Two of these stub axles form a robot's elbow, one on each side of the lower arm. Each stays fixed in the arm while a bearing housing swings on it.

Along the axle, from the face of the arm's lug:
- Lug: 30 mm H7 bore, 22 mm deep, with an M10 thread beyond its floor, 11 mm long on the left and 18 mm on the right.
- Oil seal lip, 30 mm, between 4 and 11 mm out.
- Taper roller bearing: 30 mm bore, from 13 to 30 mm.
- M30 × 1.5 lock nut, 7 mm wide, which presses on the bearing and sets its preload.
- A closing cap leaves room up to 45 mm.

Load: 17 kN across the axle at the middle of the bearing, when the elbow motor peaks at the end of travel. The axle must go in from outside after the two arms are brought together. 3,000 a year.

The worst section is at the lug's face, 21.5 mm from the middle of the bearing. There 17 kN gives 366 N m, and a 30 mm axle with an 11 mm hole sees about 140 MPa. Tempered 42CrMo4 takes that with a good margin, and it turns and grinds well.

The pin is a plain 30 mm bar in all but the fits, so it slides in from outside through the housing. The inner 23 mm is ground to 30.04 mm for a press fit in the lug. The rest, under the seal and bearing, is ground to 30.015 mm. The thread starts 29 mm out, just under the bearing's end, so the nut can always press on it. A 27.5 mm groove before it gives the threading tool and grinding wheel room to run out.

An M10 screw down the middle draws the pin onto the lug's floor and holds it there. Its head sinks 10.5 mm into the end. The pin ends 38 mm out, clear of the cap.

The model, in FreeCAD:

```python
"""Elbow pin. z counts outward from the middle of the lower arm; the lug's face is at z = 71."""

import FreeCAD as App
import Part
from FreeCAD import Vector

PRESS = 0.04
SNUG = 0.015
LEAD_IN = 0.5
# start, then the outside and inside steps as (diameter, end)
ELBOW_PIN = (49, [(30 + PRESS, 72), (30 + SNUG, 96.85), (27.5, 100), (30, 109)], [(11, 98.5), (17.5, 109)])


def contour(start, steps, inside=False):
    """The (radius, z) line of a row of steps, with a lead-in on each outer corner."""
    radii, line = [diameter / 2 for diameter, _ in steps], []
    sign = -1 if inside else 1
    for k, (_, end) in enumerate(steps):
        r = radii[k]
        for near, z, way in ((k - 1, start, 1), (k + 1, end, -1)):
            proud = not 0 <= near < len(steps) or sign * (r - radii[near]) > LEAD_IN + 0.2
            line += [(r - sign * LEAD_IN, z), (r, z + way * LEAD_IN)][::way] if proud else [(r, z)]
        start = end
    return line


def spin(corners):
    """Revolves a section of (radius, z) about the z axis."""
    points = [Vector(r, 0, z) for r, z in corners]
    section = Part.Face(Part.makePolygon(points + points[:1]))
    return section.revolve(Vector(0, 0, 0), Vector(0, 0, 1), 360)


start, outside, inside = ELBOW_PIN
outer, inner = contour(start, outside), contour(start, inside, True)

result = spin(outer + inner[::-1])
Part.show(result)
```
